Inside a pool robot's sealed box, the battery must be held down and the main board carried above it. One part should do both.

Datum: the middle of the box's floor; X across, Y along, Z up.
- The battery stands on the floor: 68 mm in X, 55.5 in Y, 37 high, 300 g. A 3 mm foam pad on top of it should be squeezed by about a quarter.
- The board is 76 x 50 x 1.6 mm, with its underside at Z 46.5 and four 2.2 mm screws at (±33.5, ±20.5).
- The box offers two screw bosses for 2.9 mm screws, tops at Z 9.5, at (12, 35) and (-12, -35).
- Keep clear of two motors, 35.8 mm across, at (20, -48) and (-20, 48), and of two steel weights, 35 mm across and 36 high, at (24.5, 58.5) and (-24.5, -58.5).
- The robot may be turned over, or dropped by half a metre.
- Everything is fitted from above.
- Yearly need: 30,000.

The room beside the battery is tight, and only two bosses are on offer, so the carrier is a bridge on two legs. PC-ABS is tough, which suits a part that may be dropped, and one two-plate mould makes it.

The 4 mm plate has the board's outline, 76 x 50 mm. Its underside is at Z 39.2, which leaves 2.2 mm over the battery and squeezes the pad by 27 %. Two rounded tabs carry the plate out to the legs.

The legs are 11.8 mm across at the top and taper by 1 degree. They pass the battery with about 1.3 mm to spare and the weights with 3 mm. They are hollow from above, so the walls stay thin, and the screw and driver go down inside to a 2.2 mm floor at the foot. A short screw is then enough, although the plate stands 30 mm above the boss.

Four small posts, 3.3 mm high, lift the board clear of the plate and take its screws.

A half-metre fall onto the robot's back sets the thickness of the plate and its tabs. If the robot stops within 5 mm, the battery pushes on the plate with 100 times its weight, about 300 N. Each tab takes 150 N at 10 mm from the plate's edge, which gives 1500 / (15 x 4² / 6) = 37.5 MPa, and PC-ABS yields at about 55 MPa. Tabs of 2.2 mm would see 124 MPa, over twice the yield.

The part in build123d (millimetres):

```python
"""Board carrier. It holds the battery down and carries the main board.

Z = 0 lies 15.5 mm below the box's floor, so heights here are 15.5 mm more than in the brief.
"""

from math import radians, tan
from build123d import *

CUT = Mode.SUBTRACT
BOTH = (1, -1)
CORNERS = ((1, 1), (-1, 1), (-1, -1), (1, -1))
ENDS = (0, 180)  # the two ends are the same, turned about Z
CARRIER_Z = 54.7
CARRIER_T = 4  # the tabs hold the battery in a fall onto the robot's back
CARRIER_FOOT = 25
CARRIER_X, CARRIER_Y = 12, 35
CARRIER_SCREWS = [(CARRIER_X * s, CARRIER_Y * s) for s in BOTH]
BOARD = (76, 50)
BOARD_Z = 62
BOARD_SCREWS = [(33.5 * i, 20.5 * j) for i, j in CORNERS]
PILOT_D = 2.4
CLEAR_D = 3.3
BOSS_D = 6.6
SMALL_PILOT_D = 1.85
SMALL_BOSS_D = 4.8


def oblong(w, h, r=0, at=(0, 0), angle=0):
    with BuildSketch() as sketch:
        with Locations(at):
            if r >= min(w, h) / 2:
                SlotOverall(max(w, h), min(w, h), rotation=angle + 90 * (h > w))
            elif r:
                RectangleRounded(w, h, r, rotation=angle)
            else:
                Rectangle(w, h, rotation=angle)
    return sketch.face()


def upright(face):
    return face if face.normal_at().Z > 0 else -face


def outline(*corners):
    """A closed outline of lines; a corner given as [(x, y)] is a point on an arc between its neighbours."""
    edges, here, via = [], corners[0], None
    for corner in (*corners[1:], corners[0]):
        if isinstance(corner, list):
            via = corner[0]
            continue
        edges.append(Edge.make_three_point_arc(here, via, corner) if via else Edge.make_line(here, corner))
        here, via = corner, None
    return upright(Face(Wire(edges)))


def prism(face, z0, z1, draft=0):
    """The outline at z0, drawn up or down to z1 and narrowing by the draft."""
    way = Vector(0, 0, abs(z1 - z0))
    solid = Solid.extrude_taper(face, way, draft) if draft else Solid.extrude(face, way)
    return Pos(0, 0, z0) * (solid if z1 > z0 else solid.mirror(Plane.XY))


def spun(*corners, at=(0, 0)):
    """A profile in radius and height, revolved about an upright axis."""
    return Pos(*at) * Solid.revolve(Plane.XZ.location * outline(*corners), 360, Axis.Z)


def post(d, z0, z1, at=(0, 0), draft=0):
    """Diameter d at z0, narrowing by the draft toward z1."""
    return spun((0, z0), (d / 2, z0), (d / 2 - abs(z1 - z0) * tan(radians(draft)), z1), (0, z1), at=at)


def boss(end, root, at, d=BOSS_D):
    return post(d, end, root, at, -0.75)


def pilot(mouth, floor, at, d=PILOT_D):
    """The cored hole for a thread-forming screw, with its lead-in."""
    lead = 0.4 if floor > mouth else -0.4
    return spun((0, mouth), (d / 2 + 0.4, mouth), (d / 2, mouth + lead), (d / 2 - abs(floor - mouth) * tan(radians(0.6)), floor), (0, floor), at=at)


TURNS = [Rot(0, 0, angle) for angle in ENDS]


def copies(places, *solids):
    return [place * solid for place in places for solid in solids]


top = CARRIER_Z + CARRIER_T
with BuildPart() as part:
    add([prism(oblong(*BOARD, 4), CARRIER_Z, top), *copies(TURNS, prism(oblong(15, 27, 7.4, (CARRIER_X, CARRIER_Y - 6)), CARRIER_Z, top))])
    add([post(11.8, CARRIER_Z, CARRIER_FOOT, at, 1) for at in CARRIER_SCREWS] + [boss(BOARD_Z, top, at, SMALL_BOSS_D) for at in BOARD_SCREWS])
    add([post(7.9, top, CARRIER_FOOT + 2.2, at, 1) for at in CARRIER_SCREWS] + [post(CLEAR_D, CARRIER_FOOT, top, at) for at in CARRIER_SCREWS], mode=CUT)
    add([pilot(BOARD_Z, CARRIER_Z + 1.2, at, SMALL_PILOT_D) for at in BOARD_SCREWS], mode=CUT)

result = part.part
```
